A clockwork toy needs its speed held down, and friction does it: two equal weights on a spinning wheel are flung out against a fixed nylon drum. Please design the weight.

Each swings on a pin of 1.4 mm diameter, 3.3 mm from the wheel's axis. The pins are opposite each other, and both weights share one plane. A shaft of 1.5 mm diameter runs through the middle, and the drum's bore is 13 mm. Along the axis there is 1.8 mm of room, play included.

At 3,250 rpm each weight should brake with at least 0.15 N·mm; take 0.3 as friction on the nylon. The brake must never grab, and a few degrees of swing are enough. The wheel always turns the same way, and everything runs dry. Two per toy make 60,000 a year.

The most mass in a shared round space is half a disc each. The weight is stamped from brass, dense and smooth on nylon: 12.2 in diameter, 1.52 thick, its straight edge 0.5 off the middle. About 50 mm² × 1.52 × 0.0085 = 0.65 g.

Its body trails the pivot. A pad of 3 diameter, 60° behind the pin, reaches the drum at 6.5 radius. There the drum's friction pulls the pad away from the wall, so the brake can't grab.

At 3,250 rpm (340 rad/s), with the mass centre 2.9 from the axis, the outward pull is 0.00065 × 0.0029 × 340² = 0.22 N. About the pin, the pull has a lever of 2.0, the wall's push 2.9 and friction 4.85. The pad force is 0.22 × 2.0/(2.9 + 0.3 × 4.85) = 0.101 N, and the braking 0.3 × 0.101 × 6.5 = 0.20 N·mm.

The hole is 1.5. An arc cut round the shaft lets the weight swing in by 6°.

The part in CadQuery (millimetres):

```python
"""Flyweight."""

import math
import cadquery as cq

SHAFT_D = 1.5
FLY_PIVOT_R = 3.3
FLY_HOLE = 1.5
FLY_T = 1.52
FLY_D = 12.2
FLY_GAP = 1
FLY_LEAD = 55
FLY_PAD_D, FLY_PAD_LAG, FLY_SWING = 3, 60, 6  # the pad rubs this far behind the pivot; degrees from the shaft to the drum
BRAKE_BORE = 13


def polar(centre, distance, degrees):
    return (centre[0] + distance * math.cos(math.radians(degrees)), centre[1] + distance * math.sin(math.radians(degrees)))


def flyweight():
    """As it lies when flung out: the wheel's shaft at the origin, its pivot on the x axis, its pad on the drum. It trails its pivot, so it can't grab."""
    clear = SHAFT_D / 2 + 2 * FLY_PIVOT_R * math.sin(math.radians(FLY_SWING / 2))
    middle = FLY_LEAD - 90
    half_angle = math.degrees(math.acos(FLY_GAP / FLY_D))
    pad = (
        cq.Workplane("XY")
        .pushPoints([polar((0, 0), (BRAKE_BORE - FLY_PAD_D) / 2, -FLY_PAD_LAG)])
        .circle(FLY_PAD_D / 2)
        .extrude(FLY_T)
    )
    shaft = cq.Workplane("XY").circle(clear).extrude(FLY_T)
    pivot = cq.Workplane("XY").center(FLY_PIVOT_R, 0).circle(FLY_HOLE / 2).extrude(FLY_T)
    return (
        cq.Workplane("XY")
        .moveTo(*polar((0, 0), FLY_D / 2, middle - half_angle))
        .threePointArc(polar((0, 0), FLY_D / 2, middle), polar((0, 0), FLY_D / 2, middle + half_angle))
        .close()
        .extrude(FLY_T)
        .union(pad)
        .edges("|Z")
        .fillet(0.8)
        .cut(shaft)
        .cut(pivot)
    )


result = flyweight()
```
